A freezer door seals by a soft magnetic gasket that runs round its rear face. Needed: the profile for the two upright sides.

- Groove in the door: mouth 4 mm wide and 2 mm deep, then 7 mm wide for another 4 mm. Its centre lies 14 mm inside the edge of a frame of 1674 x 670 mm.
- It is pushed in by hand and pulled out only for replacement.
- Counterface: flat painted steel, 14 mm from the door's rear face when shut. It must still seal where the gap is 1.5 mm wider.
- It carries a magnet strip of 10 x 3 mm, slid in from the end.
- Opening pull: 70 N at the handle gives 70 x 654 / 321 = 143 N over 4.6 m of seal, on average 31 N/m.
- The four sides must form one airtight ring.
- -30 °C on one side, 25 °C on the other; detergent and 70% ethanol.
- 6,000 a year.

Sealing an uneven gap with little force calls for a thin, soft, hollow section, which means extrusion. I choose TPE because it stays flexible in the cold and can be melted together: the ends are cut at 45° and welded to the short sides into one ring.

The free height is 15.6 mm. In the 14 mm gap that gives 1.6 mm of squeeze, so the seal still touches where the gap is 1.5 mm wider.

The bellows between foot and magnet has walls of 0.6 mm, folded in at the waist. It lets the magnet follow the steel instead of holding it off.

The magnet's pocket is 10.2 mm wide for a 10 mm strip. Its face is also 0.6 mm, since every extra tenth would weaken the magnet's grip. The pocket is 3.2 mm high for a strip of 3 mm. If it were 4.6 mm high, the strip could lie 1.6 mm behind that face as the door shuts, and there it pulls far less. So the bellows is tall enough to carry the pocket's floor 11.8 mm above the foot's underside. The short sides need this same section, or the mitres won't match.

The root is a barb 6 mm wide that must pass a 4 mm mouth. It is hollow, so it folds going in and then spreads behind the shoulders. A 20 mm foot covers the groove.

The part in OpenSCAD (millimetres):

```openscad
// Long gasket.

$fn = 96;

FACE = 80;
DOOR_T = 66;
FRAME_H = 1674;
SEAL_LINE = 14;
SQUEEZE = 1.6;
GASKET_H = FACE - DOOR_T + SQUEEZE;
GASKET_WALL = 0.6;
STRIP_LOW = 11.8;  // leaves the 3 mm magnet strip 0.2 of play under the face

// Right halves of the section: the outline, then its hollows
GASKET = [
    [[0.8, -5.5], [3, -3], [3, -2], [2.04, -2], [2.04, 0], [10, 0], [10, 1.5],
     [3.5, 5.7], [10, 9.9], [5.7, STRIP_LOW], [5.7, GASKET_H]],  // dart, foot, bellows, face
    [[0.3, -4.6], [1.2, -3], [1.2, 0]],
    [[9.3, 1.2], [2.4, 5.7], [8.7, 9.8], [5.5, STRIP_LOW - GASKET_WALL]],
    [[5.1, STRIP_LOW], [5.1, GASKET_H - GASKET_WALL]]
];
length = FRAME_H;

// Closed outline from its right half, symmetric about the seal line
module symmetric(half) {
    polygon(concat(
        [for (p = half) [SEAL_LINE + p[0], p[1]]],
        [for (i = [len(half) - 1 : -1 : 0]) [SEAL_LINE - half[i][0], half[i][1]]]
    ));
}

module section() {
    difference() {
        symmetric(GASKET[0]);
        for (i = [1 : len(GASKET) - 1])
            symmetric(GASKET[i]);
    }
}

// Side view with both ends mitred at 45 degrees, full length at x = 0
module mitres() {
    reach = 2 * SEAL_LINE;
    rotate([90, 0, 0])
        linear_extrude(height = 2 * FACE, center = true)
            polygon([
                [0, -length / 2],
                [reach, -length / 2 + reach],
                [reach, length / 2 - reach],
                [0, length / 2]
            ]);
}

intersection() {
    linear_extrude(height = length, center = true)
        section();
    mitres();
}
```
